A robot's head looks like binoculars, and each tube hides an infrared receiver behind its lens. This part closes the tube's rear and holds the receiver's board. Measure forward from the tube's rear face, which is 33.6 mm across. The bore is 25.1 mm for the first 10 mm and wider beyond. At its top a slot 2.3 mm wide and 5.15 mm long reaches 13.5 mm from the axis. The board is round, 16 mm across and 1.6 mm thick, with parts on its front and soldered leads behind. Its front face must lie 30.5 mm ahead of the datum, with its centre 3 mm below the axis. Three 1 mm leads go out to the rear. The robot's own infrared beacon flashes about 55 mm behind the datum, and none of that light may reach the receiver. It should look like an eyepiece. Twenty a year, indoors.

The board sits deep inside the tube, so I put it on the end of a hollow stem that belongs to the eyepiece. It can then be fitted on the bench and slid in from behind.

The stem is 24.8 mm across, 0.15 mm clear of the bore all round, with a 1.2 mm wall. A key 2 mm wide fits the slot at the top, so the board can only end up low. The board drops into a 16.3 mm pocket from the front and rests on a 1 mm step, with a 14 mm opening behind it for the solder joints.

A 32 mm cup butts against the tube's rear face and sets the depth. Its rear is closed except for a 5 mm hole for the leads, which is sealed after wiring. Ten shallow flutes and a groove give it the look of an eyepiece.

Powder printing makes the stem, the offset pocket and the closed cup in one piece of PA12. Dyed nylon still passes infrared, so it is painted black, with the glued faces masked.

The part in OpenSCAD (millimetres):

```openscad
// Eyecup. Closed and painted against the robot's own beacon; the eye board is glued into the end of its stem.
//
// z runs back along the tube, whose rear face is z = 86; y points down.

$fn = 96;
eps = 0.01;

BOARD_T = 1.6;
CUP_START = 86;
CUP_END = 110;
CUP_R = 16;
CUP_WALL = 1.6;
EYE_BOARD_D = 16;
EYE_BOARD_Y = 55.5;
EYE_DROP = 3;
// the eyecup's stem carries the eye board
STEM_R = 12.4;
STEM_WALL = 1.2;
STEM_PLAY = 0.15;
STEM_GUIDE = 10;
STEM_KEY = 2;
LEAD_HOLE = 5;

start = CUP_START;
end = CUP_END;
r = CUP_R;
t = CUP_WALL;
nose = EYE_BOARD_Y;
bore = STEM_R - STEM_WALL;
seat = [0, EYE_DROP, EYE_BOARD_Y];

// Clocks the eyecup, so that its board lies low
module stem_key() {
    half = STEM_KEY / 2;
    translate([-half, -STEM_R - half, start - STEM_GUIDE / 2])
        cube([STEM_KEY, half + 0.5, STEM_GUIDE / 2 + eps]);
}

module shell() {
    rotate_extrude()
        polygon([
            [0, nose],
            [STEM_R - 0.3, nose],
            [STEM_R, nose + 0.3],
            [STEM_R, start],
            [r, start],
            [r, start + 5],
            [r - 1, start + 5.5],
            [r - 1, start + 7],
            [r, start + 7.5],
            [r + 0.3, end - 3],
            [r - 1.5, end],
            [LEAD_HOLE / 2, end],
            [LEAD_HOLE / 2, end - t],
            [r - 2 * t, end - t],
            [r - 2 * t, start + 2 * t],
            [bore, start + t],
            [bore, nose + BOARD_T + t],
            [0, nose + BOARD_T + t]
        ]);
}

difference() {
    union() {
        shell();
        stem_key();
    }
    translate(seat - [0, 0, eps]) {
        cylinder(d = EYE_BOARD_D + 2 * STEM_PLAY, h = BOARD_T + eps);
        cylinder(d = EYE_BOARD_D - 2, h = BOARD_T + t + 2 * eps);
    }
    for (i = [0 : 9])
        rotate([0, 0, i * 36])
            translate([r + 2.6, 0, end - 7])
                cylinder(r = 3.2, h = 7 + eps);
}
```
